Design the cross-member that a drone's battery stands on. Two of them lie across the bottom loop of a welded aluminium rack.

- The loop's long sides are 15 × 1.5 mm tubes with their axes 110 mm apart. The bar rests on top of both.
- The pack is 90 mm wide and weighs 128 N, shared by two bars. Landings reach 1.8 g.
- Nothing may stand out beyond the loop's outer faces, 62.5 mm either side of the middle.
- Each end gets a soft cover 2 mm thick.
- It is hosed down daily and meets pesticide.
- 400 a year.

At 1.8 g each bar carries 115 N. Even if it all pressed on the middle of the 110 mm span, the moment would be 3.2 N·m. A 15 × 1.5 mm tube bears that at 16 MPa, so strength decides little. The section is the rack's own tube size, which keeps one stock and equal walls at the weld.

A round bar gives the pack a smooth rest without edges and sheds water. The material is 6061, welded in with the rack and hardened with it to T6.

The length is 121 mm, so each end stops 2 mm inside the loop's outer face and its cover finishes flush. Because the bar lies on top of the loop, plain square saw cuts will do and no end has to be notched.

The model, in build123d:

```python
"""Rack bar. The pack stands on two of these. Drawn upright along z, with one end at z = 0; the rack's middle is at half its length."""

from build123d import *

RACK = (15, 1.5)
RACK_W = 110


def half_section(points):
    """A sketch of (radius, z) points, to revolve about z."""
    with BuildSketch(Plane.XZ) as sketch:
        with BuildLine():
            Polyline(*points, close=True)
        make_face()
    return sketch.sketch


RACK_BAR_L = RACK_W + RACK[0] - 4
bore = RACK[0] - 2 * RACK[1]
outside = RACK[0]
height = RACK_BAR_L

with BuildPart() as piece:
    revolve(half_section([(bore / 2, 0), (outside / 2, 0), (outside / 2, height), (bore / 2, height)]), Axis.Z)

result = piece.part
```
